This is the front face of a tape drive: a robot pushes cartridges through it and cooling air enters by it. Datum: the lower left corner of the drive's front, 146 x 41.3, with left and right as seen from the drive's rear; mm.

- Space between the covers: 0.6 to 145.4 across, 0.6 to 40.7 up. The deck's front face is 2.2 behind the drive's front.
- Cartridge: 105.4 x 21.5, edges chamfered 1. It enters a shuttle that is open from 32 to 138 across and 13.4 to 36.1 up.
- A 3 mm hex key must reach a shaft 9 across, 32.9 up.
- Two M2 threads in the deck's underside, 3.9 up, at 34 and 96 across, 4.8 behind the deck's front face.
- Air: 1.8 l/s, mostly through the space left of the cartridge.

The plastic, if you choose one, must be flame retardant. 20,000 a year.

The robot never arrives quite straight, so the mouth is a funnel. It narrows at 30 degrees to 106 x 22.5 mm at the back, as wide as the shuttle. Its lower edge ends 0.2 mm below the shuttle's floor, and the cartridge's chamfer has to climb that step.

I mould the bezel in flame-retardant ABS as a 2.2 mm plate. It is 143.2 mm wide, which leaves 0.8 mm to each cover. The gate is on the right edge, and its vestige needs that room. Above and below, 0.4 mm is enough.

Six slots, 3.5 mm high, fill the left side and open about 425 mm², so 1.8 l/s passes at 4.2 m/s. A 5 mm hole lets the key in.

Two tongues, 1.5 mm thick, reach back under the deck. Their screw slots are open at the end, so the bezel can slide in from the front onto screws that are already started.

The model, in OpenSCAD:

```openscad
/*
Bezel. Its funnel ends no larger than the raised shuttle; a key through the round hole winds the loader by hand.

x = 0 is the drive's left side, z = 0 lies 1.1 below its underside, and y runs forward to its front at 238.
*/

$fn = 96;

DRIVE_H = 41.3;
DRIVE_Y = [24, 238];
DRIVE_Z = 1.1;
TOP = DRIVE_Z + DRIVE_H;
COVER_T = 0.6;
DECK_Y = [24.8, 235.8];
UNDER = 5;
BEZEL_SCREWS = [[34, 231], [96, 231]];
KEY_WAY = 5;
BEZEL_X = [1.4, 144.6];  // 0.8 off the covers, which leaves room for the gate's vestige
CART_W = 105.4;
CART_H = 21.5;
CART_Z = 11.5;
SUPPLY = [85, 183];
PLAY = 0.3;
OVERTRAVEL = 0.5;
SHUTTLE_Z = CART_Z - OVERTRAVEL;
DROP = 3.5;
MODULE = 0.8;
TEETH = 28;
WORM_PITCH_D = 8;
PIVOT = [24.2, 209];
WORM_Z = 34;
WORM_X = PIVOT[0] - (MODULE * TEETH + WORM_PITCH_D) / 2;
BEZEL_T = DRIVE_Y[1] - DECK_Y[1];
EPS = 0.01;

function about(middle, size) = [middle - size / 2, middle + size / 2];

module block(xs, ys, zs) {
    translate([xs[0], ys[0], zs[0]])
        cube([xs[1] - xs[0], ys[1] - ys[0], zs[1] - zs[0]]);
}

// Children lie in x and z on the back of the bezel; their own z points to the rear.
module deck_plane(x, z) {
    translate([x, DECK_Y[1], z]) rotate([90, 0, 0]) children();
}

module through() {
    translate([0, 0, -BEZEL_T - EPS])
        linear_extrude(height = BEZEL_T + 2 * EPS) children();
}

module slots(count, pitch, length, width) {
    for (i = [0 : count - 1])
        translate([0, (i - (count - 1) / 2) * pitch])
            hull()
                for (side = [-1, 1])
                    translate([side * (length - width) / 2, 0]) circle(d = width);
}

module funnel() {
    slope = tan(30);
    flare = BEZEL_T * slope;
    hull()
        for (sx = [-1, 1], sy = [-1, 1])
            translate([
                sx * ((CART_W + 2 * PLAY) / 2 - 1),
                sy * ((CART_H + 1) / 2 - 1),
                -BEZEL_T - EPS
            ])
                cylinder(
                    h = BEZEL_T + 2 * EPS,
                    r1 = 1 + flare + EPS * slope,
                    r2 = 1 - EPS * slope
                );
}

module tongue(length, width = 9, thickness = 1.5, taper = 0.6) {
    grow = 2 * EPS * tan(taper);
    shrink = 2 * length * tan(taper);
    translate([0, 0, -EPS])
        linear_extrude(
            height = length + EPS,
            scale = [
                (width - shrink) / (width + grow),
                (thickness - shrink) / (thickness + grow)
            ]
        )
            square([width + grow, thickness + grow], center = true);
}

module bezel() {
    difference() {
        union() {
            block(BEZEL_X, [DECK_Y[1], DRIVE_Y[1]], [DRIVE_Z + COVER_T + 0.4, TOP - COVER_T - 0.4]);

            for (s = BEZEL_SCREWS)
                deck_plane(s[0], UNDER - 0.7) tongue(DECK_Y[1] - s[1] + 2.5);
        }

        deck_plane(SUPPLY[0], SHUTTLE_Z + DROP + 0.3 + CART_H / 2) funnel();

        deck_plane(16.5, 19.5) through() slots(4, 5, 24, 3.5);
        deck_plane(21, 34.5) through() slots(2, 5, 15, 3.5);
        deck_plane(WORM_X, WORM_Z) through() circle(d = KEY_WAY);

        for (s = BEZEL_SCREWS)
            block(about(s[0], 2.2), [s[1] - 2.5 - EPS, s[1] + 1.2], [UNDER - 2, UNDER + 1]);
    }
}

bezel();
```
